At the rear of a sunroof's left guide rail, one piece must end the drive shoe's travel and house a sprung lock. Sizes run outward from the rail's inner face, up from its floor, and back from the shoe's final position. The shoe runs in a track 3 to 12 mm out, has a flat end from 3.2 mm up, with a rounded edge below, and can push with 483 N. A 30 mm long lock wedge, its foot 7.5 mm out and 4.2 mm up, slides between 4 and 52 mm back. Behind it an 8.4 mm spring, centred 8.3 mm up, presses with 52 N on a seat needed at 90 mm. From 123 mm back, the rail's wall and deck are cut away to 10 mm out. The fixing is an M3 screw through the floor, 3.5 mm out and 194 mm back. A 1 mm plate covers the floor from 128 to 202 mm, with a web standing 8 mm out. Height is limited to 28 mm. Yearly need: 30,000, for wet service.

The piece is a long plug in the track joined to a lug on the cut-back floor, moulded in PA6-GF30 because bay, stops and screw seat then come in one shot.

The plug is 8.5 mm wide in the 9 mm track. Its nose is 10 mm high, and the shoe's flat end meets the upper 6.8 mm of it, so the shoe's 483 N presses with 483/(8.5 × 6.8) = 8.4 MPa. The same 4 mm nose wall stops the wedge on its inner side. The bay behind it has a 4 mm floor, 0.2 mm under the wedge's foot, and no sides, as the rail guides the wedge. It ends at 90 mm in the spring's seat.

The M3 screw holds the push in shear: 483/5.0 = 97 MPa. It stands in a boss in the lug. Plug and lug are cored from above to walls of about 2.2 mm, and the lug's outer side is open toward the plate's web. The underside is relieved 1 mm to lie on the plate.

CAD program (OpenSCAD, mm):

```openscad
/*
End stop left.

It is built as the right one and mirrored, so outward from the rail's inner face is -X.
Heights count from the underside of the rail's 2 mm floor; the shoe's final position is y = 963.
*/

$fn = 96;

PLAY = 0.2;
FINE_DRAFT = 0.6;
CLEARANCE = 3.4;  // hole for an M3 screw
RAIL_Y = [-211, 1209];
RAIL_W = 21;
RAIL_T = 2;
TRACK_U = [3, 12];
GUTTER_W = 17;
GUTTER_Y = [-192, 1086];
CAM_Y = 380;
SLIDE = 500;
DWELL = 20;
RAMP_L = 50;
STEP = 3;
SHOE_T = 8.5;
DRIVE_SHOE_Y = [-105, 10];
SHOE_U = (TRACK_U[0] + TRACK_U[1]) / 2;
LAG = DWELL + RAMP_L + STEP;
TRAVEL = LAG + SLIDE;
LOCK_STROKE = 18;
WEDGE_Y = [-20, 10];
SPRING_L = 38;
BAY_T = 4;
BAY_NOSE = 12;
STOP_NOSE = CAM_Y + DRIVE_SHOE_Y[1] + TRAVEL;
LOCK_Y = STOP_NOSE + BAY_T + LOCK_STROKE - WEDGE_Y[0];
BAY_END = LOCK_Y + WEDGE_Y[1] + SPRING_L;
STOP_U = [-2, 7];
STOP_Y = [GUTTER_Y[1] + PLAY, 1172];
STOP_TOP = 26;
STOP_T = 2.2;
STOP_R = 9;
STOP_SCREW = [3.5, 1157];
STOP_SEAT = 24;
KEEPER_Y = 1128;
KEEPER_L = 74;
KEEPER_T = 1;

eps = 0.01;
slice = 0.001;  // thickness of the end layers of a drafted hull


// A rectangle over the ranges a and b.
module span(a, b, radius = 0) {
    offset(r = radius)
        translate([a[0] + radius, b[0] + radius])
            square([a[1] - a[0] - 2 * radius, b[1] - b[0] - 2 * radius]);
}

function about(middle, width) = [middle - width / 2, middle + width / 2];

// A rectangle over the ranges a and b, with its upper left corner rounded.
module rounded_corner(a, b, radius) {
    polygon(concat(
        [[a[0], b[0]], [a[1], b[0]], [a[1], b[1]]],
        [for (t = [90 : 360 / $fn : 180])
            [a[0] + radius * (1 + cos(t)), b[1] - radius * (1 - sin(t))]]
    ));
}

// Extrudes a convex outline from z0 to z1, narrowing toward z1 if taper is positive.
module drafted(z0, z1, taper = FINE_DRAFT) {
    height = abs(z1 - z0);
    translate([0, 0, z0])
        mirror([0, 0, z1 < z0 ? 1 : 0])
            hull() {
                linear_extrude(slice) children();
                translate([0, 0, height - slice])
                    linear_extrude(slice)
                        offset(r = -height * tan(taper)) children();
            }
}

// A drafted round, d across at z0 and wider down toward z1.
module boss(place, d, z0, z1) {
    height = z0 - z1;
    translate([place[0], place[1], z1])
        cylinder(h = height, r1 = d / 2 + height * tan(FINE_DRAFT), r2 = d / 2);
}

module end_stop_right() {
    plug = about(SHOE_U, SHOE_T);
    wall = [STOP_Y[0], STOP_Y[0] + STOP_T];
    floor_z = RAIL_T + KEEPER_T + STOP_T;

    difference() {
        union() {
            difference() {
                // the round takes up the whole end of the outline
                drafted(RAIL_T, STOP_TOP)
                    rounded_corner(
                        [STOP_U[0], plug[1]],
                        [STOP_NOSE, STOP_Y[1]],  // stops the drive shoe
                        STOP_R
                    );

                // clear of the plug on the inside, and of the stop on the outside
                drafted(RAIL_T - eps, STOP_TOP + eps, -FINE_DRAFT)
                    span([STOP_U[0] - 1, plug[0]], [STOP_NOSE - 1, wall[0]]);
                drafted(RAIL_T - eps, STOP_TOP + eps, -FINE_DRAFT)
                    span([STOP_U[1], plug[1] + 1], [wall[1], STOP_Y[1] + 1]);

                // bay of the lock's wedge and spring
                drafted(RAIL_T + BAY_T, RAIL_T + BAY_T + STOP_TOP, -FINE_DRAFT)
                    span([0, RAIL_W], [STOP_NOSE + BAY_T, BAY_END]);
                translate([SHOE_U - RAIL_W / 2, STOP_NOSE - 2 * BAY_T, BAY_NOSE])
                    cube([RAIL_W, 4 * BAY_T, STOP_TOP]);

                // pockets
                drafted(STOP_TOP + eps, floor_z)
                    span([plug[0] + STOP_T, plug[1] - STOP_T], [BAY_END + STOP_T, wall[0]], 1);
                drafted(STOP_TOP + eps, floor_z)
                    rounded_corner(
                        [STOP_U[0] + STOP_T, RAIL_W],
                        [wall[1], STOP_Y[1] - STOP_T],
                        STOP_R - STOP_T
                    );
            }
            boss(STOP_SCREW, 7.2, STOP_SEAT, floor_z - eps);
        }
        boss(STOP_SCREW, CLEARANCE, STOP_SEAT + eps, RAIL_T - eps);

        // lies on the 1 mm plate, here called the keeper
        translate([0, 0, RAIL_T - eps])
            linear_extrude(KEEPER_T + eps)
                span([-GUTTER_W, RAIL_W], [KEEPER_Y - KEEPER_L / 2 - PLAY, RAIL_Y[1]]);
    }
}

mirror([1, 0, 0]) end_stop_right();
```
